This part finishes each end of a panel-cleaning robot's frame. A cleaning head runs out through it. Datum: x from the centre plane, z above the glass, y outward from the rail ends.

- Behind it stands the end cap, whose bulkhead lies on the rail ends by a pad at each screw. The bulkhead's outer side stands at y = 2.4 there and leans outward by 0.6° as it rises; behind the buffers it is 1.8 mm thick. The cap's open edge runs through (x, z) = (94, 74), (93.4, 105.5), (85.4, 124) and (0, 165.5), mirrored, with the corners between them rounded by 8 mm. It leans inward by 0.6° as it rises, from y = 13 at x = 94 to y = 46 at the ridge.
- Screw ports in the rails: x = ±56.3 and ±81.6, z = 104.2, for 2.9 mm screws.
- Rubber buffers, 8 mm across, on the bulkhead's inner side at x = ±58, z = 88.5. A stalled head presses on them with up to 113 N.
- The passing head is 49.9 mm wide each side of centre up to z = 113, under an arc that peaks at z = 133. Its shoulders, 81 mm each side, stay below z = 66.
- Outdoors in full sun, -10 to 50 °C; 3,000 a year.

The part must close the frame, leave the head's way free and keep the buffers' load off a thin bulkhead. I mould it in ASA, which stands sunlight, with 2.2 mm walls.

It is drawn along the rails, so the arch, the screw wells and the ribs all lie in the draw. The arch is drawn from 51 mm each side and 136 mm at the crown, both at the rail ends. Where this part begins, draft has opened it to 51.5 mm and 136.8 mm, which leaves the head about 1.6 mm at the sides and nearly 4 mm on top. The inner wells stand up to 0.4 mm into the arch, and still leave the head 1.4 mm. It starts 0.2 mm off the cap's edge, so the seam never carries load. The four wells seat on the bulkhead instead, and their screws clamp both mouldings to the rails.

A buffer sits 15.7 mm below its nearest screw, so a blow would bend the bulkhead there. A fin 40 mm high runs through each inner well. It backs the bulkhead behind the buffer, bears equally far above the screw, and so leads the blow into that screw. The outer face leans outward by 0.21 mm per millimetre of height.

The seam sets that lean. At 0.33 mm, the face would cross the seam's plane low down, and the part would run out to no thickness at all in three places: over 5 mm at the arch's crown, and about 8 mm at the lower inner corner of each side. Such edges would mould ragged and sharp. At 0.21 mm, the part is still 2.4 mm thick at the crown, where face and seam come closest, so the 2.2 mm wall is kept there and at the corners.

The part in FreeCAD (millimetres):

```python
"""Cap end. Here y runs from the middle of the frame, so the rail ends stand at y = 455."""

import math
import FreeCAD as App
import Part
from FreeCAD import Vector

WALL = 2.2
DRAFT = 1.0
FINE_DRAFT = 0.6  # on guides, ribs and bores
CLEAR = 3.4  # hole that passes a 2.9 or M3 screw
LENGTH = 1020
WIDTH = 188
RAIL_END = 455  # the rails run on under the end caps
RAIL_IN = 51
RAIL_OUT_KNEE = 105
PORTS = [(56.3, 104.2), (81.6, 104.2)]  # screw ports for the end caps
SKIN_Z = 122.4
SKIN_LOW = 74
CAP_TIP = 502
CAP_SEAM_Y, CAP_RIDGE, CAP_BLEND = 468, 165.5, 8
SEAM_GAP = 0.2
CAP_LEAN = 0.21  # the end face leans out by this much a millimetre of height; with more, it nears the seam and thins the arch's crown below WALL
BULKHEAD = 2.5
STOP_RIB_T, STOP_RIB_H = 1.1, 40  # backs the bulkhead behind each buffer
SIDES = (1, -1)


def tan(degrees):
    return math.tan(math.radians(degrees))


def both_sides(half):
    """An outline that is symmetric about x = 0, from its right half."""
    return half + [(-x, z) for x, z in half[::-1]]


def oblong(x, z, wide, high):
    return [(x + i * wide / 2, z + j * high / 2) for i, j in ((1, -1), (1, 1), (-1, 1), (-1, -1))]


def inset(points, by):
    """The same outline, moved inward."""
    moved = []
    for before, here, after in zip(points[-1:] + points[:-1], points, points[1:] + points[:1]):
        a = Vector(here[0] - before[0], here[1] - before[1], 0).normalize()
        b = Vector(after[0] - here[0], after[1] - here[1], 0).normalize()
        move = by / (1 + a.dot(b))
        moved.append((here[0] - (a.y + b.y) * move, here[1] + (a.x + b.x) * move))
    return moved


def prism(points, start, end, draft=DRAFT):
    """The outline (x, z) at y = start, drawn to y = end; it widens on the way by the draft."""
    wires = []
    for outline, y in ((points, start), (inset(points, (start - end) * tan(draft)), end)):
        corners = [Vector(x, y, z) for x, z in outline]
        wires.append(Part.makePolygon(corners + corners[:1]))
    return Part.makeLoft(wires, True, True)


def ramp(a, b):
    """A facet that runs along x through two points (y, z)."""
    return Vector(0, *a), Vector(0, *b), Vector(1, *a)


def upright(a, b, z, lean=DRAFT):
    """A facet through two points (x, y) at height z, which leans to the left of their line as it rises."""
    left = Vector(a[1] - b[1], b[0] - a[0], 0).normalize() * tan(lean)
    return Vector(*a, z), Vector(*b, z), Vector(a[0] + left.x, a[1] + left.y, z + 1)


def faceted(solid, inside, facets, wall=0.0):
    """The part of the solid round a point that facets of three points bound, mirrored in x.
    With a wall, the facets move inward by it."""
    for a, b, c in facets:
        out = (b - a).cross(c - a).normalize()
        if out.dot(inside - a) > 0:
            out = out * -1
        at = a - out * wall
        for side in SIDES if abs(out.x) > 1e-6 else (1,):
            beyond = Part.makeBox(2000, 2000, 2000, Vector(-1000, -1000, 0))
            beyond.Placement = App.Placement(
                Vector(side * at.x, at.y, at.z),
                App.Rotation(Vector(0, 0, 1), Vector(side * out.x, out.y, out.z)),
            )
            solid = solid.cut(beyond)
    return solid


def seam_y(x):
    return CAP_TIP + (CAP_SEAM_Y - CAP_TIP) * x / (WIDTH / 2)


CAP_SEAM = [(x, seam_y(x), z) for x, z in ((WIDTH / 2, SKIN_LOW), (WIDTH / 2 - 0.6, RAIL_OUT_KNEE + 0.5), (85.4, SKIN_Z + 1.6), (0, CAP_RIDGE))]
CAP_CROWN = [(30, 130), (12, 136)]
CAP_FACE = ramp((LENGTH / 2, CAP_RIDGE), (LENGTH / 2 - CAP_LEAN * 100, CAP_RIDGE - 100))
CAP_INSIDE = Vector(0, 460, 120)


def cap_seam(gap=0.0):
    (ax, ay, _), (bx, by, _) = CAP_SEAM[0], CAP_SEAM[-1]
    return upright((ax, ay + gap), (bx, by + gap), SKIN_LOW, FINE_DRAFT)


def cap_end_body(wall=0.0):
    rim = [(Vector(*a), Vector(*b), Vector(a[0] - 0.02, a[1] + 1, a[2] - 0.02)) for a, b in zip(CAP_SEAM, CAP_SEAM[1:])]
    floor = ramp((CAP_SEAM_Y, SKIN_LOW), (CAP_SEAM_Y + 10, SKIN_LOW + 4))
    arch = both_sides([(RAIL_IN, 0), (RAIL_IN, 115.5)] + CAP_CROWN)
    block = Part.makeBox(300, 100, 200, Vector(-150, RAIL_END, 0))
    body = faceted(block, CAP_INSIDE, rim, wall)
    # the creases between the rim's facets run the whole length, well above the open bottom
    creases = [e for e in body.Edges if e.BoundBox.YLength > 99 and e.BoundBox.ZMin > 50]
    body = body.makeFillet(CAP_BLEND - wall, creases)
    body = faceted(body, CAP_INSIDE, [CAP_FACE, floor], wall)
    body = body.cut(faceted(block, CAP_INSIDE, [cap_seam(SEAM_GAP)], 1 if wall else 0))
    return body.cut(prism(inset(arch, -wall), RAIL_END, LENGTH / 2 + 1))


def cap_end_wells(d, start):
    long = LENGTH / 2 - start
    return [
        Part.makeCone(d / 2, d / 2 + long * tan(FINE_DRAFT), long, Vector(side * x, start, z), Vector(0, 1, 0))
        for x, z in PORTS
        for side in SIDES
    ]


def stop_rib(side, seat):
    """A fin through an inner screw well. It lies on the bulkhead behind the buffer and as far above the screw, which so takes a head's blow."""
    x, z = PORTS[0]
    fin = prism(oblong(side * x, z, STOP_RIB_T, STOP_RIB_H), seat - 1, LENGTH / 2, FINE_DRAFT)
    return faceted(fin, Vector(0, LENGTH / 2, z), [ramp((seat, z), (seat + tan(FINE_DRAFT), z + 1))])


seat = RAIL_END + BULKHEAD
end = cap_end_body().cut(cap_end_body(WALL))
for well in cap_end_wells(9.2, seat):
    end = end.fuse(faceted(well, CAP_INSIDE, [CAP_FACE], WALL / 2))
end = end.removeSplitter()
for side in SIDES:
    end = end.fuse(faceted(stop_rib(side, seat), CAP_INSIDE, [CAP_FACE], WALL / 2))
end = end.removeSplitter()
for well in cap_end_wells(6, seat + WALL):  # screw wells
    end = end.cut(well)
for x, z in PORTS:
    for side in SIDES:
        end = end.cut(Part.makeCylinder(CLEAR / 2, WALL, Vector(side * x, seat, z), Vector(0, 1, 0)))

result = end.removeSplitter()
Part.show(result)
```
